Each end of a pivot shaft needs a cap. It turns with the shaft, stops it from wandering out of its bearings if its lock comes loose, and keeps weld spatter off the bearing behind.

All distances are from the unit's middle plane. The shaft is 40 mm in diameter, tapers to 38 mm over its last 3 mm and ends at 100 mm, with an M10 thread 20 mm deep in its end. The fixed boss round it has a recess 55 mm across, with its floor at 93 mm and its outer face at 104. The bearing's 47 mm bore opens in that floor. The arm and shaft have 0.2 mm of end play in all.

In normal running the cap carries no load, and it must not rub. Nothing may stand further out than 110 mm. The unit swings through 90 degrees and back. We need 600 a year.

The cap has to cover a 47 mm bore inside a 55 mm recess without touching. A 54 mm rim leaves 0.5 mm all round, too narrow for most spatter, and overlaps the bore by 3.5 mm a side. If the shaft drifts, that overlap meets the recess floor after 1 mm and stops it.

It is turned from free-cutting steel bar and zinc plated, since it carries almost nothing.

A cup 6 mm deep and 40.1 mm wide fits over the shaft's end and centres the cap on the full diameter behind the taper. It also brings the rim down to 94 mm, 1 mm off the floor, which the end play cannot close. The rim is 10 mm thick and ends level with the boss. The shaft's lock holds it wherever it stands, so both rims must be set level with their bosses before the lock is tightened, or one cap may rub on its floor.

One countersunk M10 screw holds it. Its head needs about 6 mm, so a 34 mm hub raises the middle to 14 mm and leaves 8 mm over the cup. The outer face then lies at 108 mm, with no screw head standing out.

The part in build123d (millimetres):

```python
"""Shaft retainer. It caps the shaft's end, turns 1 clear of the floor of the boss's recess, and keeps weld spatter off the bearing.

Z points outward from the rim's inner face, which lies 94 from the unit's middle plane.
"""

import functools
import math
from build123d import *

LEAD = 0.5  # lead-in chamfer of bores, pins and spigots
CLEAR = {5: 5.5, 6: 6.6, 8: 9, 10: 11}
SHAFT_D = 40
RETAINER_D, RETAINER_RIM_T, RETAINER_HUB_D, RETAINER_T, RETAINER_CUP = 54, 10, 34, 14, 6


def half_section(points):
    """The half section of a round piece about Z, from (diameter, z) corners."""
    with BuildSketch(Plane.XZ) as section:
        Polygon(*[(d / 2, z) for d, z in points], align=None)
    return section.sketch


@functools.cache
def cutter(*steps, point=140, lead=0, lead_out=0):
    """A hole from z = 0 downward, as (diameter, depth) steps. point: the drill's angle, None for a flat floor."""
    first, (last, deep) = steps[0][0], steps[-1]
    corners, z = [(0, 0), (first + 2 * lead, 0)], -lead
    for d, depth in steps:
        corners += [(d, z), (d, -depth)]
        z = -depth
    if lead_out:
        corners[-1:] = [(last, lead_out - deep), (last + 2 * lead_out, -deep)]
    corners.append((0, -deep - (last / 2 / math.tan(math.radians(point / 2)) if point else 0)))
    with BuildPart() as hole:
        revolve(half_section(list(dict.fromkeys(corners))), Axis.Z)
    return hole.part


def countersunk(m, thickness):
    """For a screw to ISO 10642."""
    return cutter((CLEAR[m], thickness), point=None, lead=(2.24 * m - CLEAR[m]) / 2)


def sink(tool, z, places):
    """Cuts a hole at each (x, y), from the height z down."""
    with Locations(*[(x, y, z) for x, y in places]):
        add(tool, mode=Mode.SUBTRACT)


def sink_from(tool, normal, places):
    """Cuts a hole at each (x, y, z), into a face that looks along normal."""
    with Locations(*[Plane(origin=p, z_dir=normal).location for p in places]):
        add(tool, mode=Mode.SUBTRACT)


RETAINER_PROFILE = [(RETAINER_D - 2 * LEAD, 0), (RETAINER_D, LEAD), (RETAINER_D, RETAINER_RIM_T - 1), (RETAINER_D - 2, RETAINER_RIM_T),
                    (RETAINER_HUB_D, RETAINER_RIM_T), (RETAINER_HUB_D, RETAINER_T - 1), (RETAINER_HUB_D - 2, RETAINER_T)]
RETAINER_BORE = SHAFT_D + 0.1

with BuildPart() as retainer:
    revolve(half_section([(0, 0), *RETAINER_PROFILE, (0, RETAINER_T)]), Axis.Z)
    sink_from(cutter((RETAINER_BORE, RETAINER_CUP), point=None, lead=LEAD), (0, 0, -1), [(0, 0, 0)])
    sink(countersunk(10, RETAINER_T), RETAINER_T, [(0, 0)])

result = retainer.part
```
